- Passes a small servo's motion on to a tilting camera.
- The servo's pinion has 17 teeth and the camera's gear 20, both acetal, module 0.5, 20° pressure angle, 2.8 mm wide. Their axes are 17.75 mm apart.
- The idler turns on a fixed plastic pin, 2.3 mm thick, on the line between them, 8.5 mm from the pinion's axis.
- Side walls leave 3.15 mm along the pin. Above and below, the box is 10.2 mm high inside.
- The servo gives at most 18 mN m. The camera moves at 60° per second, over a quarter turn.
- No grease or upkeep after assembly; 20,000 a year.

With the pinion's pitch radius at 4.25 mm, a centre distance of 8.5 leaves 4.25 for the idler as well: 17 teeth. The distance to the camera's gear confirms it, 4.25 + 5 = 9.25. Over its tips the gear measures 9.5 mm, which the 10.2 mm box just takes.

The full servo torque puts 18 / 4.25 = 4.2 N on a tooth. At a width of 2.8 mm and a form factor of 0.3, the root sees 4.2 / (2.8 x 0.5 x 0.3) = 10 MPa, which is light for nylon. A plain disc without hub or web is enough, and it keeps 0.35 mm of end play.

I choose nylon because both neighbours are acetal, and unlike plastics wear less when they run dry. Moulding forms the teeth and the bore in one shot.

The bore is 2.4 mm, 0.1 over the pin. The teeth are thinned by 0.05 mm, so they don't bind if the centres come out slightly close.

CAD program (FreeCAD, mm):

```python
"""Idler gear."""

import math
import FreeCAD as App
import Part
from FreeCAD import Vector

SLIP = 0.1
MODULE = 0.5
PINION_TEETH = 17
GEAR_W = 2.8
IDLER_PIN = 2.3


def polar(r, angle):
    return Vector(r * math.cos(math.radians(angle)), r * math.sin(math.radians(angle)), 0)


def gear_outline(teeth, backlash=0.1, pressure=20):
    """Involute teeth, the first on the +x axis."""
    pitch = MODULE * teeth / 2
    base, tip, root = pitch * math.cos(math.radians(pressure)), pitch + MODULE, pitch - 1.25 * MODULE
    roll = lambda r: math.tan(t := math.acos(min(base / r, 1))) - t
    half = lambda r: math.degrees((math.pi * MODULE / 2 - backlash / 2) / (2 * pitch) + roll(pitch) - roll(r))
    edges = []
    for k in range(teeth):
        at = lambda r, way, step=0: polar(r, 360 * (k + step) / teeth + way * half(r))
        curves = [Part.LineSegment(at(root, -1), at(base, -1)), Part.Arc(at(base, -1), at(pitch, -1), at(tip, -1)),
                  Part.LineSegment(at(tip, -1), at(tip, 1)), Part.Arc(at(tip, 1), at(pitch, 1), at(base, 1)),
                  Part.LineSegment(at(base, 1), at(root, 1)), Part.LineSegment(at(root, 1), at(root, -1, 1))]
        edges += [c.toShape() for c in curves]
    return Part.Face(Part.Wire(edges))


def make_idler_gear():
    gear = gear_outline(PINION_TEETH).extrude(Vector(0, 0, GEAR_W))
    return gear.cut(Part.makeCylinder((IDLER_PIN + SLIP) / 2, GEAR_W))


result = make_idler_gear()
Part.show(result)
```
